Heights are from the hinge axis, along the column.
- Purpose: the fixed outer member of a telescopic column that carries a hand-crank head.
- Below: a hinge half with a Ø60 shoulder at 31 mm and a Ø55.6 spigot up to 72 mm. An M8 bolt crosses left to right at 57 mm, and 3.9 mm screws enter front and back at 50 mm.
- Above: a plastic collar, Ø55.6, goes 50 mm into the sleeve. Its flange seats 36 mm above the pull pin.
- Inside: a Ø50 tube slides, with a Ø55.6 plastic guide on its foot that runs in the sleeve from 72 to 193 mm.
- Pull pin: at 232 mm, on the back, in a Ø22 threaded boss.
- On the front: a spring bracket centred at 190 mm with a 3 mm back, and an M5 stop screw through it at 196 mm.
- Loads: 98 N crosswise at 657 mm, and up to 1,800 N at the bracket.
- Indoors; 3,000 a year.

Spigot, collar and guide are all Ø55.6 and the shoulder is Ø60, so a stock Ø60 × 2 tube in S235 fits all four: its Ø56 bore leaves 0.4 mm. That is 0.2 mm a side, and the bead inside common welded tube can stand higher, so the tube is ordered with that bead removed. It is sawn to 237 mm, from the shoulder at 31 mm to the collar's seat at 268 mm, then drilled, welded to the boss and the bracket, tapped, and powder coated with the threads masked.

The largest opening is the Ø22 hole for the pin's boss. The boss is let into it, stops 0.2 mm short of the bore to clear the collar, and is welded round. Bending there is 98 × 425 = 42 N m, which gives less than 15 MPa even with the hole counted as empty. Stiffness and fit set the tube, not strength.

The cross bolt gets an 8.5 mm hole through both walls, and the two screws get 4.2 mm holes. The stop screw's M5 thread is tapped through sleeve and bracket together, which gives 5 mm of thread where the sleeve alone has 2 mm.

The part in OpenSCAD (millimetres):

```openscad
// Sleeve.

$fn = 96;

TUBE = 60;
FRAME_WALL = 2;
TUBE_START = 31;
KNUCKLE_BOLT = 57;
KNUCKLE_SCREW = 50;
SLEEVE_END = 268;
PIN_AT = 232;
STOP_AT = 196;
BOSS_D = 22;

eps = 0.01;

// A frame tube that takes a hinge half, above the hinge.
module column_tube(start, end) {
    difference() {
        translate([0, 0, start])
            cylinder(d = TUBE, h = end - start, $fn = 192);
        translate([0, 0, start - eps])
            cylinder(d = TUBE - 2 * FRAME_WALL, h = end - start + 2 * eps, $fn = 192);
        translate([0, 0, KNUCKLE_BOLT])
            rotate([0, 90, 0])
                cylinder(d = 8.5, h = 2 * TUBE, center = true);
        translate([0, 0, KNUCKLE_SCREW])
            rotate([90, 0, 0])
                cylinder(d = 4.2, h = 2 * TUBE, center = true);
    }
}

difference() {
    column_tube(TUBE_START, SLEEVE_END);
    translate([0, 0, PIN_AT])
        rotate([-90, 0, 0])
            cylinder(d = BOSS_D, h = TUBE);
    // M5, tapped together with the spring bracket
    translate([0, 0, STOP_AT])
        rotate([90, 0, 0])
            cylinder(d = 5, h = TUBE);
}
```
